- Closes a motor's connection box over 230 V terminals and keeps splashes and dust out.
- The box's rim is 86 × 76 mm outside, with corners of 5.5 mm radius.
- Measured from the rim's centre, M4 threads lie at (37.5, 32.5) and (−37.5, −32.5) mm.
- Two M4 × 8 screws hold the lid. Serrations under their heads bite through its paint and earth it to the metal box.
- A soft foam gasket, 2 mm thick, lies on the rim. It has 5.8 mm holes at the screws and should be squeezed to 1.3 mm, no more.
- Electricians take it off and put it back with a hand driver, without a torque setting.
- 20,000 a year.

The risk here is the hand driver: with foam under a flat plate, the screws would crush the gasket at two corners and bow the plate. So each 4.5 mm screw hole has a collar that stands 1.3 mm down from the lid. It passes through the gasket's hole and lands on the box. The screw then tightens on metal, and the foam is left at its proper 1.3 mm.

The lid is a flat plate of 1.21 mm DC01 steel, pierced, collared and blanked in one progressive die, then painted. The collar is drawn from the same sheet, about 5.7 mm across, and needs no separate spacer. Paint and foam would insulate the lid from the box, so its earth runs through the serrated screws; plain ones must not replace them.

At 87 × 77 mm it overlaps the rim by 0.5 mm all round, so small offsets don't uncover the rim. The two corners without a screw rely on the plate's stiffness, so the seal there should be tested.

CAD program (CadQuery, mm):

```python
"""Box lid."""

import cadquery as cq

SCREW_HOLE = 4.5
BOX_L = 86
BOX_W = 76
BOX_CORNER = 5.5
LID_T, LID_STOP, LID_SCREWS = 1.21, 1.3, ((-37.5, -32.5), (37.5, 32.5))

plate = (
    cq.Workplane("XY")
    .rect(BOX_L + 1, BOX_W + 1)
    .extrude(LID_T)
    .edges("|Z")
    .fillet(BOX_CORNER + 0.5)
)

# collars limit the gasket's squeeze
collars = (
    cq.Workplane("XY")
    .pushPoints(LID_SCREWS)
    .circle((SCREW_HOLE + LID_T) / 2)
    .extrude(-LID_STOP)
)

lid = (
    plate.union(collars)
    .faces(">Z")
    .workplane(origin=(0, 0, LID_T))
    .pushPoints(LID_SCREWS)
    .hole(SCREW_HOLE)
)

result = lid
```
